Where the fork of a driverless forklift passes through the cabinet's back cover there is an opening 310 mm wide, with its upper edge 315 mm above the floor, and a shield that rides on the fork must keep the part above the fork's heel shut against fingers over the whole 90 mm of lift. The heel, when down, has its top at 200 mm; it is 308 mm wide and 25 mm thick, its rear face is 3 mm in front of the cover's inner face, and its top has M6 threads on the centre line and 130 mm either side, 9 mm from its front face. Nothing loads the shield but a stray push, it works indoors, and we need 200 a year.

With the fork down, the gap to close runs from the heel's top at 200 mm to the opening's edge at 315 mm. The shield reaches 335 mm, so it overlaps the edge by 20 mm at its lowest place, and by more as it rises.

It is an angle of 3 mm S235, laser cut, folded once and powder coated. The foot lies on the heel, with three 6.6 mm holes for M6 screws. The upright wall is flush with the heel's rear face, so it keeps the same 3 mm from the cover and does not rub. It is as wide as the heel, 308 mm, which leaves a 1 mm gap at each side of the opening.

The model, in build123d:

```python
"""Heel shield, with the fork down. The origin is on the floor and the centre line, 75 in front of the heel's front face; the fork points to +y."""

import math
from build123d import *

X, Y, Z = Vector(1, 0, 0), Vector(0, 1, 0), Vector(0, 0, 1)
CUT = Mode.SUBTRACT
CLEAR = {3: 3.4, 4: 4.5, 5: 5.5, 6: 6.6, 8: 9, 10: 11, 12: 13.5}
RAIL_Y = 18
FORK_HALF = 150
STROKE = 90
GUIDE_HEIGHT = 40
CARRIAGE = 20
BLOCK_SEAT = 3
HEEL = 25
HEEL_TOP = 200
CARRIAGE_Y = RAIL_Y + GUIDE_HEIGHT
PLATE_Y = CARRIAGE_Y - BLOCK_SEAT
HEEL_Y = PLATE_Y + CARRIAGE
DECK_Y = HEEL_Y + HEEL
HEEL_HALF = FORK_HALF + 4
OPENING = (HEEL_HALF + 1, HEEL_TOP + STROKE + 25)  # in the back cover, half its width and its top: the fork's gussets stand out of the heel's rear face, with their tops 15 below the heel's, and so stay 40 under its edge (ISO 13854)
SHIELD, SHIELD_TOP, SHIELD_SCREWS = 3, OPENING[1] + 20, [(x, HEEL_Y + 9) for x in (-130, 0, 130)]  # it rises with the heel, 3 behind the cover, and keeps the opening shut


def on(at, way=Z, across=None):
    """A place whose z axis points along way."""
    return Location(Plane(at, across or (Y if abs(Vector(way).normalized().X) > 0.9 else X), way))


def side_plane(x):
    """Sketches in y and z, facing +x."""
    return Plane.YZ.offset(x)


def sketch(plane, corners):
    """A closed outline; a third number rounds that corner."""
    with BuildSketch(plane) as outline:
        Polygon(*[c[:2] for c in corners], align=None)
        for u, v, radius in (c for c in corners if len(c) > 2 and c[2]):
            fillet(outline.vertices().sort_by_distance((u, v, 0))[0], radius)
    return outline.sketch


def plate(plane, corners, thickness, mode=Mode.ADD):
    extrude(sketch(plane, corners), thickness, dir=plane.z_dir, mode=mode)


def rods(points, way, diameter, length, mode=Mode.ADD):
    with Locations(*[on(p, way) for p in points]):
        Cylinder(diameter / 2, length, align=(Align.CENTER, Align.CENTER, Align.MIN), mode=mode)


def drill(points, way, diameter, depth):
    rods(points, way, diameter, depth, CUT)


def fold(plane, path, thickness, radius=None):
    """Sheet that is folded along a path of (u, v, low, high): it lies left of the path, and reaches from low to high across the plane."""
    radius, up = radius or thickness, plane.z_dir
    spots = [plane.from_local_coords(p[:2]) for p in path]
    ways = [(b - a).normalized() for a, b in zip(spots, spots[1:])]
    turns = [0, *(math.atan2(a.cross(b).dot(up), a.dot(b)) for a, b in zip(ways, ways[1:])), 0]
    skins = [radius + thickness * (turn > 0) for turn in turns]
    setbacks = [skin * math.tan(abs(turn) / 2) for skin, turn in zip(skins, turns)]
    for k, way in enumerate(ways):
        left, start, end = up.cross(way), spots[k] + way * setbacks[k], spots[k + 1] - way * setbacks[k + 1]
        (low, high), (next_low, next_high), length = path[k][2:], path[k + 1][2:], (end - start).length
        plate(Plane(start, way, -left), [(0, low), (length, next_low), (length, next_high), (0, high)], -thickness)
        if abs(turn := turns[k + 1]) > 1e-6:
            hand = math.copysign(1, turn)
            edge = sketch(Plane(end, left, way), [(0, next_low), (thickness, next_low), (thickness, next_high), (0, next_high)])
            revolve(edge, Axis(end + left * hand * skins[k + 1], up * hand), abs(math.degrees(turn)))


def strip(path, low, high):
    return [(*p, low, high) for p in path]


with BuildPart() as shield:
    fold(side_plane(0), strip([(HEEL_Y + 1, HEEL_TOP), (DECK_Y, HEEL_TOP), (DECK_Y, SHIELD_TOP)], -HEEL_HALF, HEEL_HALF), SHIELD)
    drill([(*p, HEEL_TOP) for p in SHIELD_SCREWS], Z, CLEAR[6], SHIELD)

result = shield.part
```
